Users mount their holders on this part, which covers the moving 20.5 x 19 x 20.5 mm block of a nanopositioner. From the block's outer corner, where its left, front and top faces meet, M2 threads lie at (front 3, top 4) and (14, 15) on the left face, (left 15, top 4) and (4, 15) on the front, and (left 4, front 3) and (15, 14) on top; each face must offer two M2.5 threads on the other diagonal of that 11 mm square, behind which the block has holes 3 mm wide and 1 mm deep. The fixed body's sides lie 2 mm outside the block's left face and 3.5 mm outside its front, and its inner edges 21, 20.5 and 21 mm in from the left, front and top faces; the block's top left edge has a 1.4 mm chamfer. The drives inside run at up to 120 V, so this part must be earthed through its screws to the block, which is bare and earthed. Loads are 15 N push, 9 N pull and 0.3 N m, every gram slows the axis, and 600 are made yearly.

Three walls about one corner do the whole job, and aluminium 6061-T6 keeps them light. The left and top walls are 2 mm. The front wall is 3.5 mm, so that it comes flush with the body's side.

In a 2 mm wall, an M2.5 thread with its small countersink keeps about 1.75 mm, nearly four turns. With the 1 mm hole behind it, a user's screw may go 3 mm deep without touching the block.

The fixing screws are M2 with small 3 mm heads, sunk 0.1 mm below the surface so that a holder sits flat. The free edges stop 0.5 mm short of the body's.

It is milled from a solid block: the three outer faces first, while it is stiff, and the pocket last. The cutter leaves a 2.1 mm radius along the top left inside edge. On its own, this radius clears the middle of the block's 1.4 mm chamfer but fouls the chamfer's two edges by about 0.1 mm, and the cap does not seat. So the same cutter runs 0.15 mm further into both walls there, which clears the two edges by 0.07 mm and leaves 1.85 mm of wall. A clear anodised coat stands up to handling. It also insulates, and with a coat all over the cap has no sure earth, so the countersinks of the two front screws are masked and stay bare.

CAD program (build123d, mm):

```python
"""Cap. Three walls about their outer corner, which is the origin; the block's outer corner lies at (2, 3.5, -2).

CORNER, PATTERN and CAP_FACES are counted from the middle of the fixed body's base, and are shifted by -CORNER.
"""

from build123d import *

MEDIUM_CLEAR = 2.2
USER_THREAD = 2.5
SIZE = 40
HALF = SIZE / 2
CAP, CAP_EDGE = (22.5, 23.5, 22.5), 0.3
CAP_WALLS = (2, 3.5, 2)
PITCH, HOLDER_INSET = 11, (4, 3, 4)  # the block's nearest M2 threads, from its left, front and top faces
CAP_HEAD = 3
CAP_SINK = 0.1
USER_MOUTH = 3
CAP_R = 2.1
CAP_RELIEF = 0.15  # into the left and top walls at their inside edge, to clear the block's chamfer
CORNER = Vector(-HALF, -HALF, SIZE)
PATTERN = [edge + way * (wall + inset + PITCH / 2)
           for edge, way, wall, inset in zip(CORNER, (1, 1, -1), CAP_WALLS, HOLDER_INSET)]
CAP_FACES = [
    Plane((-HALF, PATTERN[1], PATTERN[2]), x_dir=(0, -1, 0), z_dir=(-1, 0, 0)),
    Plane((PATTERN[0], -HALF, PATTERN[2]), x_dir=(1, 0, 0), z_dir=(0, -1, 0)),
    Plane((PATTERN[0], PATTERN[1], SIZE), x_dir=(1, 0, 0), z_dir=(0, 0, 1)),
]
# The front wall's two countersinks are masked from the anodising, and earth the cap
CAP_SCREWS = [(s * PITCH / 2, s * PITCH / 2) for s in (-1, 1)]
USER_HOLES = [(s * PITCH / 2, -s * PITCH / 2) for s in (-1, 1)]
LOW = (Align.MIN, Align.MIN)


def on(planes, points, z=0):
    """The places of the same points on each of several planes."""
    return [plane.location * Pos(x, y, z) for plane in planes for x, y in points]


def span(x0, x1, y0, y1, radius=0):
    """A rectangle given by its sides."""
    with BuildSketch(mode=Mode.PRIVATE) as area:
        with Locations((x0, y0)):
            Rectangle(x1 - x0, y1 - y0, align=LOW)
        if radius:
            fillet(area.vertices(), radius)
    return area.sketch


with BuildPart() as cap:
    Box(*CAP, align=(Align.MIN, Align.MIN, Align.MAX))
    edges = cap.edges()
    chamfer(set(edges.group_by(Axis.X)[0] + edges.group_by(Axis.Y)[0] + edges.group_by(Axis.Z)[-1]), CAP_EDGE)
    left, front, top = CAP_WALLS
    with BuildSketch(Plane.XZ.offset(-front)):
        add(span(left, SIZE, -SIZE, -top, CAP_R))
        with Locations((left + CAP_R - CAP_RELIEF, CAP_RELIEF - top - CAP_R)):
            Circle(CAP_R)
    extrude(amount=-SIZE, mode=Mode.SUBTRACT)
    for face, wall in zip(CAP_FACES, CAP_WALLS):
        with Locations(-CORNER):
            with Locations(on([face], CAP_SCREWS)):
                CounterSinkHole(MEDIUM_CLEAR / 2, CAP_HEAD / 2 + CAP_SINK, wall, 90)
            with Locations(on([face], USER_HOLES)):
                CounterSinkHole(USER_THREAD / 2, USER_MOUTH / 2, wall, 90)

result = cap.part
```
